Closing the rear of the second box of a way cover, this wall carries its running parts and must dam coolant. Across and up from one datum, the 1.5 mm shell welded to it has outer corners (40, −59), (4, −59), (4, −2.3), (314, 176.7), (314, 246), (425, 246), (425, 188.5), (399.6, 163) mm, with 2.5 mm free outside. Bumpers with 8 mm stems sit at (69, 0) and (355, 200); two brass sliders, each pulled rearward with 500 N 10.6 mm below its screws and propped 7.5 mm above them, take M4 screws at (14, −50.8), (26, −50.8), (401.2, 176.3), (409.7, 184.8); two shoes, 50 mm wide, take M4 screws 126, 154, 346 and 374 mm up a 30 degree line through the datum, 88.3 mm below it. From 180 to 320 mm along, nothing may hang over 65 mm below that line; 60 a year.

Thread decides the thickness. A slider pulled at its edge pries on its screws: 500 × 18.1 / 7.5 = 1,200 N, or 600 N a screw. A 4 mm wall gives M4 a full diameter of engagement without nuts. Stainless 304 suits the shell and the coolant.

The outline is laser cut, then the eight screw holes are drilled and tapped. The two 8 mm stem holes are plain.

On the upright front, the slope, the riser and the roof, the edge stands 1.5 mm proud of the shell. That is the dam, and it leaves 1 mm to the box outside. Along the underside and the far side the wall is flush.

Two legs, 60 mm wide, back the shoes and end 14 mm below their screws. Between the legs an arch 160 mm wide, 60 mm below the line, clears the ball screw. Corners are rounded to 3 mm.

CAD program (OpenSCAD, mm):

```openscad
// Rear wall 2. Its rim stands proud of apron, deck, riser and roof, as a coolant dam

$fn = 96;

STEP = 4;  // from box to box, inward
SHEET = 1.5;
SLOPE = 30;
APRON = 65;
DECK = 358;
RISER = 71;
ROOF = 116;
SKIRT = 66;  // the far skirt ends in a hook, folded in under that of the next box
HOOK_SLOPE = 45;
RETURN = 36;  // width of the under-return and of the hook
RISER_Y = DECK * cos(SLOPE);
ROOF_Z = DECK * sin(SLOPE) + RISER;
UPSTAND_Y = RISER_Y + ROOF;
WEB_ABOVE = -45;
TAB_T = 3;
LOWER_Y = 103;
LOWER_TIP = -74;
HEIGHT = (LOWER_Y + TAB_T / 2) * sin(SLOPE) - LOWER_TIP * cos(SLOPE);
WALL_T = 4;
WALL_R = 3;
RIM = 1.5;
ARCH_ABOVE = -60;  // the arch stands 76 over the rails' seat
LEG_W = 60;
LEG_END = 14;
RAILS_ALONG = [140, 360];
SHOE_PITCH = 28;
SHOE_HOLE_Y = 28;
BUMPERS_AT = [[69, 0], [355, 200]];  // in line through the stack, near the stiff corners
STEM_D = 8;
SLIDER_AT = 20;
SLIDER_PITCH = 12;
SLIDER_T = 3.5;
SHIM_T = 0.8;
PLAY = 0.2;  // each shim is picked from 0.3 to 1.5 to leave this play, and changed to take up wear
REAR_HOLE_AT = 12.5;
WRAP_STEP = SHEET + SHIM_T + SLIDER_T + PLAY;  // the aprons shorten by 2 more from box to box, for these
M4 = 4;

k = 2;

function sloped(along, above) =
    [along * cos(SLOPE) - above * sin(SLOPE), along * sin(SLOPE) + above * cos(SLOPE)];

function at_y(y, above) = [y, y * tan(SLOPE) + above / cos(SLOPE)];

// Section of box k, so far inside its outer face: under-return, apron, deck, riser, roof, skirt, hook.
function corners(k, inset = 0) =
    let (
        near = STEP * (k - 1) + inset,
        wrap = WRAP_STEP * (k - 1) + inset,
        low = wrap - APRON,
        far = UPSTAND_Y + 2 * SHEET - near,
        knee = ROOF_Z - SKIRT + wrap / cos(HOOK_SLOPE) - near * tan(HOOK_SLOPE)
    )
    [
        [near - inset + RETURN, low],
        [near, low],
        at_y(near, -near),
        at_y(RISER_Y + near, -near),
        [RISER_Y + near, ROOF_Z - near],
        [far, ROOF_Z - near],
        [far, knee],
        [far - RETURN * cos(HOOK_SLOPE), knee - RETURN * sin(HOOK_SLOPE)]
    ];

// Lower edge of a wall, far side first: an arch for the ball screw and a leg over each rail
function lower_edge(k) =
    let (
        near = RAILS_ALONG[0],
        far = RAILS_ALONG[1],
        foot = LEG_END - HEIGHT,
        half = LEG_W / 2,
        section = corners(k)
    )
    [
        section[6],
        section[7],
        sloped(far + half, foot),
        sloped(far - half, foot),
        sloped(far - half, ARCH_ABOVE),
        sloped(near + half, ARCH_ABOVE),
        sloped(near + half, foot),
        sloped(near - half, foot),
        sloped(near - half, WEB_ABOVE),
        at_y(section[0][0], WEB_ABOVE)
    ];

// Two sliders behind the rear wall, on the under-return and on the hook of the box outside.
module wall_screw_seats(k) {
    line = corners(k - 1, SHEET);
    for (y = [-SLIDER_PITCH / 2, SLIDER_PITCH / 2]) {
        translate(line[1])
            translate([SLIDER_AT - SHEET + y, PLAY + REAR_HOLE_AT])
                children();
        translate(line[6])
            rotate(HOOK_SLOPE)
                translate([SHEET - SLIDER_AT + y, PLAY + REAR_HOLE_AT])
                    children();
    }
}

module shoe_screw_seats() {
    rotate(SLOPE)
        for (along = RAILS_ALONG, x = [-SHOE_PITCH / 2, SHOE_PITCH / 2])
            translate([along + x, SHOE_HOLE_Y - HEIGHT])
                children();
}

module plate() {
    flush = corners(k);
    proud = corners(k, -RIM);
    outline = concat(
        [
            flush[0],
            [proud[1][0], flush[1][1]],
            proud[2],
            proud[3],
            proud[4],
            [flush[5][0], proud[5][1]]
        ],
        lower_edge(k)
    );
    // outer corners, then inner ones
    offset(r = WALL_R) offset(delta = -WALL_R)
        offset(r = -WALL_R) offset(delta = WALL_R)
            polygon(outline);
}

module wall() {
    translate([-WALL_T, 0, 0])
        rotate([90, 0, 90])
            linear_extrude(height = WALL_T)
                difference() {
                    plate();
                    for (at = BUMPERS_AT)
                        translate(at) circle(d = STEM_D);
                    wall_screw_seats(k) circle(d = M4);
                    shoe_screw_seats() circle(d = M4);
                }
}

wall();
```
